We need a catch for the inner door of a wall-mounted switch panel. The door's rear face rests on it, and a captive quarter-turn screw in the door locks into it.

Take the screw's axis as datum. The cabinet's steel side wall is 34.8 mm to one side, parallel to the axis. The screw has a 6 mm shank and a cross pin 12 mm long and 2.5 mm thick. The pin enters pointing at the wall. After a quarter turn it must bear 3 mm behind the door's rear face.

The door is moved by hand with no more than 10 N. The panel stands indoors, and its welded box is painted after the catch is in. There are two per panel, so 1,200 a year.

The catch has to reach 34.8 mm from a wall and give the cross pin a face 3 mm behind the door. An angle in 3 mm S235 does both, since its thickness is the pin's grip. It is laser-cut, folded once at 3 mm inner radius, tumbled, spot-welded to the wall and coated with the box.

The slot is 14 x 7 mm, long toward the wall, so the 12 mm pin and the 6 mm shank pass freely. Turned across the slot, the pin overlaps the metal by 2.5 mm at each end. The shelf is 22 mm wide, which leaves 5 mm beyond the pin's ends. It reaches 48 mm from the wall, 6.2 mm past the slot.

The foot is 25 mm deep and leaves about 19 mm of flat for the welds. With 10 N at the screw, bending at the foot is 10 × 31.8 / 33 = 10 MPa, so stiffness and strength are no concern.

The part in OpenSCAD (millimetres):

```openscad
// Catch bracket.

$fn = 96;

WIDTH = 700;
SHEET = 1.2;  // the cabinet's side wall
INSIDE_X = WIDTH / 2 - SHEET;
PIVOT_X = 314;
CATCH_SLOT = [14, 7];
BRACKET_THICK = 3;
BRACKET_WIDTH = 22;
BRACKET_REACH = 48;
BRACKET_FOOT = 25;

wall = INSIDE_X - PIVOT_X;
eps = 0.01;

// Points of an arc about a centre, from one angle to another.
function arc(centre, r, start, end, steps = $fn / 4) =
    [for (i = [0 : steps])
        let (a = start + (end - start) * i / steps)
        centre + r * [cos(a), sin(a)]];

// The section of the bent strip; bend is the inner radius.
module folded(thick, bend) {
    centre = [wall - thick - bend, -thick - bend];
    polygon(concat(
        [[wall, -BRACKET_FOOT]],
        arc(centre, bend + thick, 0, 90),
        [[wall - BRACKET_REACH, 0], [wall - BRACKET_REACH, -thick]],
        arc(centre, bend, 90, 0),
        [[wall - thick, -BRACKET_FOOT]]
    ));
}

module opening() {
    hull()
        for (side = [-1, 1])
            translate([side * (CATCH_SLOT[0] - CATCH_SLOT[1]) / 2, 0])
                circle(d = CATCH_SLOT[1]);
}

module bracket() {
    difference() {
        rotate([90, 0, 0])
            linear_extrude(BRACKET_WIDTH, center = true)
                folded(BRACKET_THICK, BRACKET_THICK);
        translate([0, 0, -BRACKET_THICK - eps])
            linear_extrude(BRACKET_THICK + 2 * eps)
                opening();
    }
}

bracket();
```
